1,000 of these a year carry the front of a robot's 1,000 kg lifting gear, one on each side. The gear rocks a few degrees on a headed pin of 25 mm, whose axis runs crosswise, 195 ahead of the axle and 130 above the ground. The pin's head and its two M5 screws, 19 ahead of and behind the axis, sit on the part's outer face. The gear's side plate ends 147 from the centre line and needs 3 mm beside it for a bush flange and shims. The chassis floor, 5 mm steel, has its top 30 up, and a slot 20.2 long for a tab, with its middle 196 ahead of the axle. A wall of the chassis, 5 mm thick with its inner face 156 from the centre line, starts 223 ahead of the axle. In a hard stop with an off-centre load, each pin carries up to 6.5 kN downward. Both pins must lie on one line.

The pin hangs out toward the gear, so the load bends the part sideways as well as pressing it down. I take 15 mm S355 plate, laser cut. With the load about 15.5 mm from the plate's middle, 6,500 x 15.5 is 101 N m. Below the pin the section is 53 x 15, which gives 51 MPa, plus 8 from the direct load.

The plate runs from 170 to 223 ahead of the axle, so its front edge meets the chassis wall and is welded to it as well as to the floor. A 20 mm tab places it in a slot. The top ends 24 above the pin, with corners of R20.

Welding would pull a finished bore out of line. The 25 mm seat is therefore reamed afterwards, together with its opposite number, and has 0.5 mm chamfers to lead the pin in. The M5 threads are tapped in the plate.

CAD program (FreeCAD, mm):

```python
"""Pivot post, drawn lying down: X is ahead of the axle, Y is up from the ground, and Z runs through the thickness from one face."""

import FreeCAD as App
import Part
from FreeCAD import Vector

GROUND_GAP = 25
FLOOR_T = 5
LINK_T = 15
FLOOR_Z = GROUND_GAP + FLOOR_T
LEAD_IN = 0.5
TAB_L = 20
HINGE_BOSS_R = 24
HINGE_SCREW_X = 19
JOURNAL_D = 25
CROSS_X = 223
POST_TAB = 196
POST_X, PIVOT = 170, (195, 130)


def holes(places, d):
    """Cutters for round holes through the thickness."""
    return [Part.makeCylinder(d / 2, LINK_T + 2, Vector(x, y, -1)) for x, y in places]


def lead_in(part, *diameters):
    """Chamfers both ends of the fitting holes of the part."""
    edges = [
        e for e in part.Edges
        if isinstance(e.Curve, Part.Circle) and e.isClosed() and round(2 * e.Curve.Radius, 2) in diameters
    ]
    return part.makeChamfer(LEAD_IN, edges)


def pin_seat(x, z):
    """For a headed pin and its two screws."""
    return holes([(x, z)], JOURNAL_D) + holes([(x + way * HINGE_SCREW_X, z) for way in (1, -1)], 5)


x, z = PIVOT
top = z + HINGE_BOSS_R

part = Part.makeBox(CROSS_X - POST_X, top - FLOOR_Z, LINK_T, Vector(POST_X, FLOOR_Z, 0))
top_corners = [
    e for e in part.Edges
    if abs(e.CenterOfMass.y - top) < 0.01 and abs(e.CenterOfMass.z - LINK_T / 2) < 0.01
]
part = part.makeFillet(20, top_corners)

tab = Part.makeBox(TAB_L, FLOOR_T, LINK_T, Vector(POST_TAB - TAB_L / 2, GROUND_GAP, 0))
part = part.fuse(tab).removeSplitter()

for hole in pin_seat(x, z):
    part = part.cut(hole)
part = lead_in(part, JOURNAL_D)

result = part
Part.show(result)
```
